On top of an underwater vehicle's upright fin, this piece carries a radio aerial and shelters its lead's plug, in the sea down to 3,000 m; two are needed a year. Measured from the rear foot of the fin's 8 mm tongue (65 mm high, 155 mm long on top, 195 at its foot), two 5.5 mm cross holes lie 30 and 120 mm forward and 37 up, and the upright aerial stands 50 mm aft, its 24 mm flange resting 233 mm up with a stem of 20 x 70 mm below. The 6 mm lead arrives 246 mm forward at foot level, leaning 39 degrees aft, its 16 mm plug must pass in and out, and no air may stay trapped.

A hollow, tapering body with crossing passages has no easy direction for a mould or a cutter, and two a year pay for no tooling. It is sintered in PA12 and painted.

The outside is lofted through ellipses: 32 mm thick at the foot, 64 at the fullest, 36 under the aerial. The side walls round the inner room are about 6 mm.

An 8.8 mm slot takes the tongue with 0.4 mm on each face. The cross screws sit in 15 mm counterbores that leave 32 mm to clamp.

Water enters the room through the slot, and air leaves by a 4 mm vent in the top. The plug goes up an 18 mm hole midway between the screws. A 7 mm slit then lets the lead slide forward into its own 8 mm passage. The aerial's stem drops into a 20.8 mm bore. Three dabs of silicone sealant under its flange hold it there. The gaps between them let the air out of the bore, and a knife frees the aerial when its plug must be reached.

The model, in CadQuery:

```python
"""Fin cap. It carries the aerial on the upper fin. It floods through the slot for the fin's tongue, and vents at its top.

x runs aft from the vehicle's nose, and z up from the hull's axis. The rear foot of the tongue is at x = 2900, z = 365.
"""

import cadquery as cq

CLEAR = {3: 3.4, 4: 4.5, 5: 5.5, 6: 6.6, 8: 9, 10: 11, 12: 13}
PLUG_WAY = 18
FIN_T = 8
CAP_Z = 365
UPPER_FIN_EDGE = ((2400, 40), (2660, CAP_Z))
UPPER_FIN = [(2985, CAP_Z), (2900, CAP_Z), (2900, 430), (2745, 430), (2705, CAP_Z), *UPPER_FIN_EDGE[::-1]]
CAP_ROWS = [(CAP_Z, 2638, 2992, 16), (382, 2642, 3002, 27), (450, 2690, 3020, 32), (525, 2745, 3036, 31), (572, 2785, 3018, 26), (598, 2850, 2990, 18)]  # z, front, back, half thickness
CAP_ROOM = [(425, 2700, 2985, 25), (500, 2752, 3003, 26), (560, 2800, 2995, 21)]
CAP_BOLTS, CAP_SEAT = ((2780, 402), (2870, 402)), 16
CAP_VENT_X, AIR_VENT, PRINT_PLAY = 2890, 4, 0.4  # trapped air would spoil the trim
AERIAL_X = 2950
AERIAL_TOP = 715
AERIAL_D = 20


def lofted(rows):
    sections = [
        cq.Workplane("XY", origin=((front + back) / 2, 0, z)).ellipse((back - front) / 2, half).val()
        for z, front, back, half in rows
    ]
    return cq.Workplane(obj=cq.Solid.makeLoft(sections))


def bore(x, d, z0, z1):
    return cq.Workplane("XY", origin=(x, 0, z0)).circle(d / 2).extrude(z1 - z0)


CAP_CABLE = [(2654, 0, CAP_Z), (2718, 0, 445)]  # the aerial's lead enters along the fin's edge

tongue = (
    cq.Workplane("XZ")
    .polyline(UPPER_FIN[1:5])
    .close()
    .offset2D(0.5, "intersection")
    .extrude(FIN_T / 2 + PRINT_PLAY, both=True)
)

cable = (
    cq.Workplane(cq.Plane(origin=CAP_CABLE[0], normal=cq.Vector(CAP_CABLE[1]) - cq.Vector(CAP_CABLE[0])))
    .workplane(offset=-10)
    .circle(8 / 2)
    .extrude(10 + 105)
)

# the lead's plug goes up a keyhole, and the lead slides forward through this slit
slit = (
    cq.Workplane("XZ")
    .polyline([(x, z) for x, _, z in CAP_CABLE[::-1]] + UPPER_FIN[4:2:-1])
    .close()
    .extrude(3.5, both=True)
)

bolts = cq.Workplane("XZ").pushPoints(CAP_BOLTS).circle(CLEAR[5] / 2).extrude(CAP_SEAT, both=True)
seats = cq.Workplane("XZ").workplane(offset=CAP_SEAT).pushPoints(CAP_BOLTS).circle(15 / 2).extrude(40 - CAP_SEAT)

result = (
    lofted(CAP_ROWS)
    .cut(lofted(CAP_ROOM))
    .cut(tongue)
    .cut(cable)
    .cut(slit)
    .cut(bore((CAP_BOLTS[0][0] + CAP_BOLTS[1][0]) / 2, PLUG_WAY, CAP_Z, CAP_ROOM[1][0]))
    .cut(bore(AERIAL_X, AERIAL_D + 2 * PRINT_PLAY, CAP_ROOM[-1][0] - 5, AERIAL_TOP))
    .cut(bore(CAP_VENT_X, AIR_VENT, CAP_ROOM[-1][0] - 5, AERIAL_TOP))
    .cut(bolts)
    .cut(seats)
    .cut(seats.mirror("XZ"))
)
```
